A robot's harness, 14 mm thick, climbs from the turret and bends into the upper arm along the shoulder axis. This part holds it on the way and carries a plastic cover over it.

All positions are (forward, up) from the shoulder axis, in mm. The turret offers a flat face with two M8 threads at (-206, -259) and (-160, -259). The harness crosses that plane near (-198, -193) and needs room to lean. It crosses back within 85 mm of the shoulder axis, where everything must stay open.

The cover's rim has its corners, each rounded to a radius of 24 mm, at (56, 41), (-60, 83), (-278, -165), (-260, -243), (-148, -247) and (46, -20). Its M5 screws sit at (-3, -92), (-97, -203), (-127, 20) and (-235, -103), through 5 mm feet. A tie bracket, 3 mm thick, takes two M6 screws at (-173, -77) and (-185, -90).

The upper arm sweeps past with screw heads only 2 mm behind the mounting plane.

With 2 mm behind it, the part has to be flat at the back, so it is one laser-cut plate of S235 without bends or nuts. Cover and bracket screw into threads cut in the plate itself. That sets the thickness: at 8 mm, an M5 x 12 through the cover's foot and an M6 x 10 through the bracket each go 7 mm in and end 1 mm short of the back.

The outline follows the cover's rim, so the cover closes against the plate everywhere but round the shoulder. A tongue at the bottom reaches the two M8 screws, and round lobes back the cover's four screws, which all lie 9 to 10 mm outside the rim.

The harness passes through a slot 116 mm long and 62 mm wide, which leaves a 14 mm bundle room to bend outward without rubbing. Round the shoulder axis I cut the plate away to a radius of 85 mm, so the harness can turn with the arm.

The model, in build123d:

```python
"""Cable guide. x points forward and y up, with the shoulder axis at (150, 565); the cover lies on the face at z = 0, the turret behind the one at z = 8."""

import math
from build123d import *

PITCH = {3: 0.5, 4: 0.7, 5: 0.8, 6: 1, 8: 1.25, 10: 1.5, 12: 1.75, 16: 2, 20: 2.5, 24: 3}
CLEAR = {3: 3.4, 4: 4.5, 5: 5.5, 6: 6.6, 8: 9, 10: 11, 12: 13.5, 16: 17.5, 20: 22}
J2_OUT = 150
J2_UP = 565
OUTRIGGER_Y, GUIDE_T = 226, 8
GUIDE_SCREWS, CABLE_COVER_SCREWS = [(-56, 306), (-10, 306)], [(147, 473), (53, 362), (23, 585), (-85, 462)]


def point(axis, at, level):
    return {"x": (level, at[0], at[1]), "y": (at[0], level, at[1]), "z": (at[0], at[1], level)}[axis]


def across(axis, level):
    return {"x": Plane.YZ.offset(level), "y": Plane.XZ.offset(-level), "z": Plane.XY.offset(level)}[axis]


def along(way, at=(0, 0), level=0, turn=0):
    """A place whose z points along way ("+x" ... "-z")."""
    z = point(way[1], (0, 0), 1 if way[0] == "+" else -1)
    return Plane(point(way[1], at, level), (0, 1, 0) if way[1] == "x" else (1, 0, 0), z).location * Rot(0, 0, turn)


def outline(*points):
    """A polygon through (u, v) or (u, v, corner radius)."""
    area = sum(a[0] * b[1] - a[1] * b[0] for a, b in zip(points, points[1:] + points[:1]))
    with BuildSketch() as s:
        Polygon(*[p[:2] for p in points[::1 if area > 0 else -1]], align=None)
        for u, v, r in (p for p in points if len(p) > 2):
            fillet(s.vertices().sort_by_distance((u, v, 0))[0], r)
    return s.sketch


def oblong(u0, u1, v0, v1, r=0):
    return outline(*[(*p, r) if r else p for p in ((u0, v0), (u1, v0), (u1, v1), (u0, v1))])


def disc(d, at=(0, 0)):
    with BuildSketch() as s:
        with Locations(at):
            Circle(d / 2)
    return s.sketch


def slot(a, b, w):
    with BuildSketch() as s:
        SlotCenterPoint(((a[0] + b[0]) / 2, (a[1] + b[1]) / 2), b, w)
    return s.sketch


def merged(*shapes, less=(), blend=0):
    """The shapes as one, without those in less; blend rounds every corner that is left."""
    with BuildSketch() as s:
        for shape in shapes:
            add(shape)
        if less:
            add([f for shape in less for f in shape.faces()], mode=Mode.SUBTRACT)
        if blend:
            ends = [(e @ t, e % t) for e in s.edges() for t in (0, 1)]
            ways = lambda v: [w for p, w in ends if (p - Vector(v)).length < 1e-4]
            fillet([v for v in s.vertices() if ways(v)[0].cross(ways(v)[1]).length > 0.01], blend)
    return s.sketch


def prism(axis, shape, a, b, mode=Mode.ADD):
    return extrude(across(axis, a) * shape, abs(b - a), dir=point(axis, (0, 0), 1 if b > a else -1), mode=mode)


def rods(axis, points, d, a, b, mode=Mode.ADD):
    with Locations(*[along("+" + axis, p, (a + b) / 2) for p in points]):
        Cylinder(d / 2, abs(b - a), mode=mode)


def plate(shape, t):
    """Cut from sheet, underside at z = 0."""
    prism("z", shape, 0, t)


def tapped(axis, points, m, mouth, end, through=False):
    """Threads at their major diameter; a blind one is drilled two pitches deeper."""
    rods(axis, points, m, mouth, end, Mode.SUBTRACT)
    if not through:
        rods(axis, points, m - PITCH[m], end, end + math.copysign(2 * PITCH[m], end - mouth), Mode.SUBTRACT)


def bracket_screws(place):
    return [place * Pos(24, y, 3) for y in (-9, 9)]


def flat_of(axis, places):
    return [tuple(v for v, name in zip(p.position, "xyz") if name != axis) for p in places]


J2_AT = (J2_OUT, J2_UP)
GUIDE_BRACKET = along("+y", (-11, 466), OUTRIGGER_Y + GUIDE_T, -139)
CABLE_COVER_ROOT = ((206, 606, 24), (90, 648, 24), (-128, 400, 24), (-110, 322, 24), (2, 318, 24), (196, 545, 24))

back = merged(outline(*CABLE_COVER_ROOT), oblong(-76, 10, 292, 345, 10), *[disc(24, at) for at in CABLE_COVER_SCREWS])
with BuildPart() as p:
    plate(merged(back, less=[disc(170, J2_AT), slot((-78, 374), (-24, 374), 62), *[disc(CLEAR[8], at) for at in GUIDE_SCREWS]]), GUIDE_T)
    tapped("z", CABLE_COVER_SCREWS, 5, GUIDE_T, 0, through=True)
    tapped("z", flat_of("y", bracket_screws(GUIDE_BRACKET)), 6, GUIDE_T, 0, through=True)

result = p.part
```
